- Removable rear wall of a spin coater's bowl cabinet; 120 a year.
- Datum: x from the cabinet's middle, z up from its lower edge.
- Cabinet: M4 nuts in its rear flanges at x = −159 and 144, z = 25, 135 and 243. A corner bend begins at x = −167, the top rim at z = 281, and the next panel at x = 152.5.
- Base plate: underside at z = 2, with M4 threads at x = ±60, 12 mm in front of the panel.
- Hose ends pass through: 19.05 mm at (38, 87), 25.4 mm at (−38, 93), and a tube union, 20 mm over its corners, at (0, 101).
- A plate welded to both hose ends lies against the inside, with M4 nuts at (±63, 93). The panel takes the hoses' pull from it.
- A vacuum manifold, 48 wide and 38 high from z = 0, sticks out at x = 0.
- Must be earthed through its mountings. Solvent vapour.

Access comes first, so this is one sheet that comes off with its screws. I cut it by laser from 2 mm 5052, which folds without cracking, and anodise it. The finish stays off round the screws, because an anodised face would insulate the panel from earth.

The hoses pull midway across a sheet 318.5 wide that the cabinet holds only at its sides. A 20 mm foot is therefore folded inward along the lower edge and screwed under the base. The manifold needs a notch 52 wide and 40 high, 2 mm clear of it, which splits the foot into two lengths of 69 mm. Each has one screw.

The hose holes are 4 mm larger than the tubes, so the welded pipes can scatter without touching. The union's hole is 24 mm. Screw holes are 5.5 mm for M4, for the same scatter. Free edges are broken by 0.3 for the hand.

CAD program (FreeCAD, mm):

```python
"""Cabinet rear panel. Its foot is screwed under the base and stiffens the rear edge; the manifold reaches out through the notch.

The panel is drawn with x = 0 at the cabinet's right side, seen from the front, so the cabinet's middle is at x = -171; y = 0 is the panel's inner face and z = 0 its lower edge.
The constants give heights from the bench, 25 below that edge."""

import math
import FreeCAD as App
import Part
from FreeCAD import Vector

CLEAR = {3: 3.4, 4: 4.5, 5: 5.5, 6: 6.6}  # ISO 273, medium
EDGE, FINE_EDGE = 0.5, 0.3
BEND_R = 4
SKIRT_Z, DEPTH = 25, 326
CABINET_W, CABINET_TOP = 342, 309
RIM_T = 3
RIM_Z = CABINET_TOP - RIM_T
AXIS_X, AXIS_Y = -CABINET_W / 2, DEPTH / 2
PANEL_T = 2
PANEL_SCREW_INSET = 12
PANEL_SPLIT_X = -19
PANEL_CORNER_R = 2
PANEL_FOOT, PANEL_FOOT_L, PANEL_FOOT_PITCH = 20, 190, 120
PANEL_FOOT_SCREWS = [(AXIS_X + side * PANEL_FOOT_PITCH / 2, DEPTH - PANEL_SCREW_INSET) for side in (-1, 1)]
PANEL_SCREW_Z = (50, 160, 268)
CABINET_PANEL_SCREWS = [(x, z) for x in (PANEL_SCREW_INSET - CABINET_W, PANEL_SPLIT_X - 8) for z in PANEL_SCREW_Z]
PIPE_PLAY = 2
SUMP_Z = 188
OUTLET_X = 38
OUTLET_Z = 118
DRAIN_STUB_D, EXHAUST_STUB_D = 19.05, 25.4  # 3/4 and 1 inch tube ends
DRAIN_BEND_R = 51
DRAIN_BEND = 87
PORT_PLATE = (144, 48, 1.5)
PORT_SCREW_PITCH = 126
UNION_RISE = 8
UNION_HOLE = 24
MANIFOLD = (48, 88, 38)
MANIFOLD_AT = (AXIS_X, 354, 25)


def folded(x, foot, high, thickness, radius):
    """The section of a bent sheet at x: a foot that runs forward and a web that rises to high; the radius is outside."""
    middle = Vector(x, thickness - radius, radius)

    def bend(r):
        half = r * math.sqrt(0.5)
        return Part.Arc(middle + Vector(0, 0, -r), middle + Vector(0, half, -half), middle + Vector(0, r, 0)).toShape()

    outer, inner = bend(radius), bend(radius - thickness)
    outline = [
        Part.makeLine(Vector(x, -foot, 0), Vector(x, thickness - radius, 0)),
        outer,
        Part.makeLine(Vector(x, thickness, radius), Vector(x, thickness, high)),
        Part.makeLine(Vector(x, thickness, high), Vector(x, 0, high)),
        Part.makeLine(Vector(x, 0, high), Vector(x, 0, radius)),
        inner,
        Part.makeLine(Vector(x, thickness - radius, thickness), Vector(x, -foot, thickness)),
        Part.makeLine(Vector(x, -foot, thickness), Vector(x, -foot, 0)),
    ]
    return Part.Face(Part.Wire(outline))


def break_edges(sheet, thickness, size):
    """Bevels the free edges round both faces of a sheet. Holes for screws and clinch parts stay square."""
    edges = []
    for e in sheet.Edges:
        middle = e.CenterOfMass
        across = abs(e.Length - thickness) < 1e-3
        # the lines where the bend runs smoothly into the flat sheet
        smooth = abs(middle.z - BEND_R) < 1e-3 or abs(middle.y - (thickness - BEND_R)) < 1e-3
        if across or smooth:
            continue
        if len(e.Vertexes) == 1 and 2 * e.Curve.Radius < CLEAR[6]:
            continue
        edges.append(e)
    return sheet.makeChamfer(size, edges)


def pair(middle, pitch):
    return [(middle[0] + side * pitch / 2, middle[1]) for side in (-1, 1)]


PORT_SCREWS, UNION_AT = pair((AXIS_X, OUTLET_Z), PORT_SCREW_PITCH), (AXIS_X, OUTLET_Z + UNION_RISE)

# the drain pipe drops, bends to the rear and slopes on through the port plate
turn = math.radians(DRAIN_BEND)
bend_end_y = AXIS_Y + DRAIN_BEND_R * (1 - math.cos(turn))
bend_end_z = OUTLET_Z + DRAIN_BEND_R - DRAIN_BEND_R * math.sin(turn)
DRAIN_PORT_Z = bend_end_z - (DEPTH - PORT_PLATE[2] / 2 - bend_end_y) * math.tan(math.pi / 2 - turn)
PORTS = [((AXIS_X + OUTLET_X, round(DRAIN_PORT_Z, 2)), DRAIN_STUB_D), ((AXIS_X - OUTLET_X, OUTLET_Z), EXHAUST_STUB_D)]
edge = FINE_EDGE

left, right, high = BEND_R - CABINET_W, PANEL_SPLIT_X - EDGE, RIM_Z - SKIRT_Z
panel = Part.makeBox(right - left, PANEL_T, high, Vector(left, 0, 0))
panel = panel.makeFillet(PANEL_CORNER_R, [e for e in panel.Edges if abs(e.Length - PANEL_T) < 1e-3])

# bend reliefs
relief_l, relief_h = PANEL_FOOT_L + 2 * PANEL_T, BEND_R + PANEL_T
panel = panel.cut(Part.makeBox(relief_l, PANEL_T, relief_h, Vector(AXIS_X - relief_l / 2, 0, 0)))
foot = folded(AXIS_X - PANEL_FOOT_L / 2, PANEL_FOOT, relief_h, PANEL_T, BEND_R).extrude(Vector(PANEL_FOOT_L, 0, 0))
panel = panel.fuse(foot).removeSplitter()

notch_w, notch_h = MANIFOLD[0] + 2 * PIPE_PLAY, MANIFOLD_AT[2] + MANIFOLD[2] + PIPE_PLAY - SKIRT_Z
cutters = [Part.makeBox(notch_w, 2 * PANEL_FOOT, notch_h, Vector(MANIFOLD_AT[0] - notch_w / 2, -PANEL_FOOT, 0))]
for x, y in PANEL_FOOT_SCREWS:
    cutters.append(Part.makeCylinder(CLEAR[5] / 2, PANEL_T, Vector(x, y - DEPTH, 0)))
cuts = [([*CABINET_PANEL_SCREWS, *PORT_SCREWS], CLEAR[5]), ([UNION_AT], UNION_HOLE), *[([spot], stub + 2 * PIPE_PLAY) for spot, stub in PORTS]]
for spots, diameter in cuts:
    for x, z in spots:
        cutters.append(Part.makeCylinder(diameter / 2, PANEL_T, Vector(x, 0, z - SKIRT_Z), Vector(0, 1, 0)))
for cutter in cutters:
    panel = panel.cut(cutter)

result = break_edges(panel, PANEL_T, edge)
Part.show(result)
```
